Please design the closing panel for the left end of a griddle cart. It stands between two uprights whose facing sides are 380 mm apart and 50 mm wide, and it stops them leaning fore and aft: allow 100 N along the top. Heights are from the ground. The uprights end at 722 mm, the cart's floor surface is at 116, and the floor's edge hangs down to 100.

Shelves and a drawer channel run along the plane of the uprights' inner sides, so nothing may stand inboard of it.

Bottled gas is kept in the cart. The panel needs at least 40 cm² of opening close to the floor, and as much again near the top. Outdoor use; 10,000 a year.

The panel works in shear, so thin sheet will do: DC01, 0.6 mm, blanked, folded and welded to the uprights, then powder coated with them.

A 10 mm flange along each upright edge lies on the upright's facing side and gives the weld a flat seat. The flanges end flush with the uprights' inner sides. That puts the sheet itself 10 mm outboard, clear of the shelves.

Each row has ten slots of 58 x 8 mm, which is 45 cm². The rows are centred at 166 and 672 mm. The slots stand upright at a pitch of 32 mm, so webs of 24 mm remain between them. Under 100 N these webs bend at about 5 MPa.

The lower edge is at 111 mm, 5 mm below the floor's surface, so the joint is covered from outside.

CAD program (CadQuery, mm):

```python
"""Left panel."""

import cadquery as cq

PANEL_T = 0.6
DEPTH = 480
HEIGHT = 770
EDGE = 48
LEG = 50
BACK = DEPTH / 2
LEG_TOP = HEIGHT - EDGE
BAY_Y = BACK - LEG
SIDE_FLANGE, SIDE_BOTTOM = 10, 111
VENT, VENT_W, VENT_PITCH, VENTS, VENT_Z = 58, 8, 32, 10, (166, 672)

BEND = 2 * PANEL_T  # outer bend radius
BEND_Y = BAY_Y - BEND  # where the straight side meets the bends
INNER_Y = BAY_Y - PANEL_T

panel = (
    cq.Workplane("XY", origin=(0, 0, SIDE_BOTTOM))
    .moveTo(-SIDE_FLANGE, -BAY_Y)
    .lineTo(-BEND, -BAY_Y)
    .tangentArcPoint((0, -BEND_Y), relative=False)
    .lineTo(0, BEND_Y)
    .tangentArcPoint((-BEND, BAY_Y), relative=False)
    .lineTo(-SIDE_FLANGE, BAY_Y)
    .lineTo(-SIDE_FLANGE, INNER_Y)
    .lineTo(-BEND, INNER_Y)
    .tangentArcPoint((-PANEL_T, BEND_Y), relative=False)
    .lineTo(-PANEL_T, -BEND_Y)
    .tangentArcPoint((-BEND, -INNER_Y), relative=False)
    .lineTo(-SIDE_FLANGE, -INNER_Y)
    .close()
    .extrude(LEG_TOP - SIDE_BOTTOM)
)

vents = (
    cq.Workplane("YZ")
    .pushPoints([((i - (VENTS - 1) / 2) * VENT_PITCH, z) for z in VENT_Z for i in range(VENTS)])
    .slot2D(VENT, VENT_W, 90)
    .extrude(-PANEL_T)
)

result = panel.cut(vents)
```
